Behind the tilting nose camera of a small quadcopter, this part closes the camera's drum and completes its trunnions. Measured in mm from the crossing of the tilt axis x (left) and the lens axis z (forward), the front half ends at z 0 with a 12.2 outer radius and 24 width, and has bosses for 1.7 screws, heads 3.2 across, at (8.9, 5.5) and (−8.9, −5.5); the trunnions run in 6.2 bores in cheeks 27 apart, the left one carries a pressed-on gear at x 15.2 to 17.4 with a 5.12 bore and 3.52 flats, and a 1 mm cable leaves through the right one. A foam pad, x ±4, on a wall 13 behind the axis rubs on the drum through its 117° of travel, the gear brings up to 12 mN·m, and 100,000 are made a year.

This half has to be smooth and round at the back, because foam rubs on it. So it is a plain half drum of 12.2 mm radius with a 1.2 mm wall, moulded in ABS and drawn away from the lens.

Half of each trunnion is moulded on, 6 mm across for 0.2 mm of play in the bores. The left one ends in half of the gear's key, with its flat 1.8 mm from the axis. The whole key is 5.2 mm across and 3.6 mm over its flats, so the gear grips it by 0.08 mm. The right one has half of a 3.2 mm bore, which passes the 1 mm cable with room to twist.

The two screws enter from behind through 3.5 mm wells and bear on 1.4 mm of plastic close to the split, so short screws reach the front's bosses. The wells begin 7.1 mm from the middle, well outside the pad's 4 mm, so the foam never catches in them.

The part in FreeCAD (millimetres):

```python
"""Drum back."""

import math

import FreeCAD as App
import Part
from FreeCAD import Vector

CLEAR = 1.9
WELL = 3.5
DRAFT = 0.6  # bosses, ribs and core pins
WALL = 1.2
SLOT_HALF = 13.5
SEAT = 1.4  # plastic under the drum screws' heads
DRUM_R = 12.2
DRUM_HALF = 12
TRUNNION_D = 6
DRUM_SCREWS = [(8.9, 5.5), (-8.9, -5.5)]
GEAR_X = (15.2, 17.4)
KEY_D, KEY_FLATS = 5.2, 3.6


def slope(degrees):
    return math.tan(math.radians(degrees))


def posts(spots, d, tip, root, draft=DRAFT):
    """Round bosses or core pins along z: d across at the tip, growing toward the root."""
    high, way = abs(root - tip), math.copysign(1, root - tip)
    return [Part.makeCone(d / 2, d / 2 + high * slope(draft), high, Vector(x, y, tip), Vector(0, 0, way)) for x, y in spots]


def rib(xs, ys, tip, root, draft=DRAFT):
    """A rib or a pocket's steel along z: xs by ys at the tip, growing toward the root."""
    grow = abs(root - tip) * slope(draft)
    wires = []
    for z, more in ((tip, 0), (root, grow)):
        x0, x1 = min(xs) - more, max(xs) + more
        y0, y1 = min(ys) - more, max(ys) + more
        wires.append(Part.makePolygon([Vector(x0, y0, z), Vector(x1, y0, z), Vector(x1, y1, z), Vector(x0, y1, z), Vector(x0, y0, z)]))
    return Part.makeLoft(wires, True, True)


def turned(points, angle):
    """A closed profile in the XY plane, revolved about the x axis."""
    profile = Part.Face(Part.makePolygon([Vector(x, y, 0) for x, y in points + points[:1]]))
    return profile.revolve(Vector(0, 0, 0), Vector(1, 0, 0), angle)


def half_drum():
    """Half of the drum's shell with half of each trunnion, on the +z side of the split."""
    journal, collar = TRUNNION_D / 2, SLOT_HALF - 0.15
    half = turned([(0.2 - GEAR_X[0], 0), (GEAR_X[1], 0), (GEAR_X[1], KEY_D / 2 - 0.3), (GEAR_X[1] - 0.3, KEY_D / 2), (GEAR_X[0], KEY_D / 2), (GEAR_X[0], journal),
                   (collar, journal), (collar, 4.2), (DRUM_HALF, 4.2), (DRUM_HALF - 0.15, DRUM_R - 0.4), (DRUM_HALF - 0.55, DRUM_R),
                   (0.55 - DRUM_HALF, DRUM_R), (0.15 - DRUM_HALF, DRUM_R - 0.4), (-DRUM_HALF, 4.2), (-collar, 4.2), (-collar, journal), (0.2 - GEAR_X[0], journal)], 180)
    return half.cut(rib((GEAR_X[0], 20), (-4, 4), KEY_FLATS / 2, 4)).removeSplitter()  # flat for the gear


def drum_room():
    """The drum's inside, with the bore for the camera's cable in the right trunnion."""
    inner, end = DRUM_R - WALL, DRUM_HALF - WALL
    return turned([(-20, 0), (end, 0), (end - 0.2, inner), (0.2 - end, inner), (-end, 2.2), (-end - 0.6, 1.6), (-20, 1.6)], 360)


def make_drum_back():
    room = drum_room()
    for post in posts(DRUM_SCREWS, WELL + 1.9, 1, -DRUM_R):
        room = room.cut(post)
    rear = half_drum().mirror(Vector(0, 0, 0), Vector(0, 0, 1))
    rear = rear.cut(room)
    for pin in posts(DRUM_SCREWS, WELL, -SEAT, -14, 0.5) + posts(DRUM_SCREWS, CLEAR, 1, -3):
        rear = rear.cut(pin)
    return rear.removeSplitter()


result = make_drum_back()
Part.show(result)
```
